A carton clamp squeezes its load between two flat metal paddles. I want the gripping face for them, the same on both.

Datum is the carton's top edge, going down. The carton is 240 high and 700 long. Each paddle is 620 long and flat to 171 below the datum; there its foot bends away from the carton by 25°. The space between the paddles will be set to suit, with up to 12 mm for you on each.

Clamping force is 1.4 to 1.7 kN. The carton weighs up to 70 kg and hangs by friction alone, half on each side. Its card must not be crushed. As the open clamp comes down, the carton's edge slides up the paddle's foot and must not catch or peel your part. Dry card dust. 80 a year.

At the lower force the two faces need a friction of 687 / (2 x 1,400) = 0.25. Rubber on dry card should give about twice that; dust makes it worth a test.

The pad is 600 long and 150 high, from 15 to 165 below the carton's top, so it stays on the paddle's flat part. About 135 mm of its height touches. The pressure is 1,700 / (600 x 135) = 0.02 MPa, gentle on card where the side is flat. Solid rubber has a modulus of about 3 MPa, so 8 mm of it gives only 8 x 0.02 / 3 = 0.05 mm under that. It can't follow a bulging side: the card has to flatten against it, and is pressed harder where it bulges. Try the fullest cartons at 1.7 kN and look for crushed card before pads are ordered.

The lower edge is the one that could catch. It is bevelled over 15 mm at 25°, the angle of the paddle's foot, down to a 1 mm lip. A carton's edge sliding from metal to rubber then meets no step but that lip.

The bevel is the same along the whole length, so pads are cut from bevelled strip and glued on.

CAD program (build123d, mm):

```python
"""Paddle pad. y points up, with the carton's top edge at y = -1415; x runs along the paddle, and the glued face is at z = 0."""

import math
from build123d import *

def sin(angle):
    return math.sin(math.radians(angle))


def cos(angle):
    return math.cos(math.radians(angle))


RUBBER, RUBBER_T, RUBBER_Z, RUBBER_LIP = (600, 150), 8, -1505, 1
FLARE_ANGLE = 25
RUBBER_FOOT, RUBBER_TOP = RUBBER_Z - RUBBER[1] / 2, RUBBER_Z + RUBBER[1] / 2
RUBBER_SECTION = [(RUBBER_FOOT, 0), (RUBBER_TOP, 0), (RUBBER_TOP, RUBBER_T), (RUBBER_FOOT + (RUBBER_T - RUBBER_LIP) * cos(FLARE_ANGLE) / sin(FLARE_ANGLE), RUBBER_T), (RUBBER_FOOT, RUBBER_LIP)]

with BuildPart() as pad:
    with BuildSketch(Plane.YZ):
        Polygon(*RUBBER_SECTION, align=None)
    extrude(amount=RUBBER[0] / 2, both=True)

result = pad.part
```
